A robot's spray unit hangs outside its right drive wheel, and this part is the rear half of the frame that carries it. From the ground under the drive axle (x right, y forward, z up), the unit's two mounting straps have their inner faces at x = 305, are 24 high, centred on z = 314 and z = 180, and begin at y = -50. On the hull's flank a pad 64 long, its outer face at x = 176, runs up and rearward at 55°. Its two screws lie along it, with their middle at y = -162, z = 310; the part must lie along the pad, 15 mm to the rear of the screws' line. The tyre in between is 260 across and fills x = 204 to 290. The part's share of a hand's push is 75 N downward. Paint mist and rain are constant; 40 a year.

The part must reach round a tyre and touch three places, which a bent rod does in one piece. I use 9 mm round bar in 304, which welds to straps and pad and needs no paint.

It starts on the upper strap, runs back and inward above the tyre to the hull, follows the pad down, and comes out again behind the tyre to the lower strap. Beside the tyre its axis stays at x = 300.5, which leaves 6.5 mm to the flank. Behind the tyre it keeps more than 30 mm. Each end overlaps its strap by 26 mm for the weld.

All four bends have the same centreline radius of 14 mm, so one tool makes them.

Seen from above, the upper arm spans 197 mm and the lower one less. With half of the 75 N on it and both ends held, the upper one bends with 37.5 × 99 mm = 3.7 N·m, or 52 MPa. Twist comes on top, so the welded frame should be load-tested.

CAD program (build123d, mm):

```python
"""Rear rod."""

import math
from build123d import *

HULL_HALF, TAPER = 169, 1.5  # over the side plates at the axle; they close in toward the nose
SLOPE = 55  # of the hull's tail plate, and of the pad beside it
TAIL_Y = -247
TAIL_Z = 397
TAB_T = 3
CHANNEL_X = (310, 374)
STRAP_Z = (180, 314)
STRAP_HOLES = (-14, 42)
STRAP_T = 5
ROD_D, ROD_R, ROD_INSET = 9, 14, 5
CUT = Mode.SUBTRACT


def sin(angle):
    return math.sin(math.radians(angle))


def cos(angle):
    return math.cos(math.radians(angle))


def corner(*planes):
    """The point where three planes meet."""
    a, b, c = (p.z_dir for p in planes)
    da, db, dc = (p.z_dir.dot(p.origin) for p in planes)
    return (b.cross(c) * da + c.cross(a) * db + a.cross(b) * dc) / a.dot(b.cross(c))


TAIL = Plane((0, TAIL_Y, TAIL_Z), (1, 0, 0), (0, -sin(SLOPE), -cos(SLOPE)))  # its y runs up the plate
SIDE = Plane((HULL_HALF, 0, 0), (-sin(TAPER), cos(TAPER), 0), (cos(TAPER), sin(TAPER), 0))


def down_tail(distance):
    return Plane(TAIL.from_local_coords((0, -distance)), z_dir=TAIL.y_dir)


ROD_X, ROD_SIDE = CHANNEL_X[0] - STRAP_T - ROD_D / 2, SIDE.offset(TAB_T + ROD_D / 2)
ROD_ENDS = (STRAP_HOLES[0] - 10, STRAP_HOLES[1] + 10)
REAR_ROD = [Vector(p) for p in ((ROD_X, ROD_ENDS[0], STRAP_Z[1]), (ROD_X, -60, STRAP_Z[1]), corner(ROD_SIDE, TAIL.offset(-ROD_INSET), down_tail(62)),
                                corner(ROD_SIDE, TAIL.offset(-ROD_INSET), down_tail(156)), (ROD_X, -150, 208), (ROD_X, ROD_ENDS[0], STRAP_Z[0] - 4))]
points = REAR_ROD
d = ROD_D
r = ROD_R
wall = 0

with BuildPart() as rod:
    with BuildLine() as path:
        FilletPolyline(*points, radius=r)
    with BuildSketch(Plane(points[0], z_dir=points[1] - points[0])):
        Circle(d / 2)
        if wall:
            Circle(d / 2 - wall, mode=CUT)
    sweep(path=path.line)

result = rod.part
```
